The cup of our hand-operated ricer holds the boiled potato while a plunger forces it out through the bottom as threads 2 to 3.5 mm thick.

It hangs in a ring of 6 mm round rod, 84 mm clear inside, and must lift out by hand. Datum: the top of that ring, on the cup's axis. The plunger's disc is 80.4 mm in diameter, enters slightly tilted and needs about 0.5 mm round it. Its underside is flat to 15 mm radius, then rises outward at 6.5°, with a 4 mm edge radius. At the end of the stroke its centre is 70.3 mm below the datum.

It should hold at least 0.3 litre. The disc presses with up to 617 N, about 1.2 bar. Potato comes in at 100 °C, and the cup is washed in the dishwasher. We make 40,000 a year.

Pressure, lye and a smooth bore point to a drawn stainless shell. I use 0.8 mm 304, drawn twice, trimmed, pierced, polished outside and brushed inside.

An outside diameter of 83 mm leaves 0.5 mm to the ring, and the 81.4 mm bore leaves 0.5 mm round the disc. The top flares out at 3.5 mm radius to a 91.5 mm rim, which rests on the ring and leads the tilted disc in. With the floor's inside 70.4 mm below the ring's top, the cup holds 0.36 litre.

A flat floor would see 0.75 × 0.119 × (40.7/0.8)² = 230 MPa even without holes, above soft 304's yield. So it is coned at 6.5°, which also matches the disc and leaves 0.1 mm between them.

The floor has 187 holes of 2.8 mm at 4.8 mm pitch, 1,150 mm² in all. The webs are 2 mm, 2.5 times the sheet. The outermost hole ends at 35 mm radius, clear of the foot's curve.

The part in CadQuery (millimetres):

```python
"""Cup, upright. The origin is the middle of the floor's underside; the ring's top, the brief's datum, is at z = 71.2."""

from math import cos, hypot, radians, sin, tan
import cadquery as cq

CUP_D, CUP_H, CUP_T = 83, 72, 0.8
CUP_FOOT_R, FLARE_R, RIM_D = 4.5, 3.5, 91.5
FLAT_R, FLOOR_SLOPE, FLOOR_R = 15, 6.5, 12  # floor and disc are shallow cones, which bear the pressure
HOLE_D, HOLE_PITCH, FIELD_D = 2.8, 4.8, 68  # the pierced floor


def floor_rise(r):
    return max(r - FLAT_R, 0) * tan(radians(FLOOR_SLOPE))


def shell_section(diameter, t, foot_r, height, rim_d, flare_r):
    """Half the section of a drawn shell with a coned floor. A flared rim lies with its underside at the height."""
    r = diameter / 2
    slope = radians(FLOOR_SLOPE)
    outer = [(0, 0), (FLAT_R, 0), (r, floor_rise(r)), (r, height), (rim_d / 2, height)]
    inner = [
        (0, t),
        (FLAT_R - t * tan(slope / 2), t),
        (r - t, floor_rise(r - t) + t / cos(slope)),
        (r - t, height + t),
        (rim_d / 2, height + t),
    ]
    section = cq.Sketch().polygon([*outer, *reversed(inner), outer[0]])
    corners = [*outer[1:4], *inner[1:4]]
    radii = [FLOOR_R, foot_r, flare_r, FLOOR_R - t, foot_r - t, flare_r + t]
    for (x, y), radius in zip(corners, radii):
        section = section.vertices(cq.selectors.NearestToPointSelector((x, y, 0))).fillet(radius).reset()
    return section


def cup_section(rim_d=RIM_D):
    return shell_section(CUP_D, CUP_T, CUP_FOOT_R, CUP_H - CUP_T, rim_d, FLARE_R)


def hole_points():
    rows = range(-int(FIELD_D / HOLE_PITCH), int(FIELD_D / HOLE_PITCH) + 1)
    grid = [(HOLE_PITCH * (i + j / 2), HOLE_PITCH * j * sin(radians(60))) for j in rows for i in rows]
    return [point for point in grid if hypot(*point) <= FIELD_D / 2]


cup = cq.Workplane("XZ").placeSketch(cup_section()).revolve(360, (0, 0, 0), (0, 1, 0))
holes = cq.Workplane("XY").pushPoints(hole_points()).circle(HOLE_D / 2).extrude(CUP_FOOT_R)

result = cup.cut(holes)
```
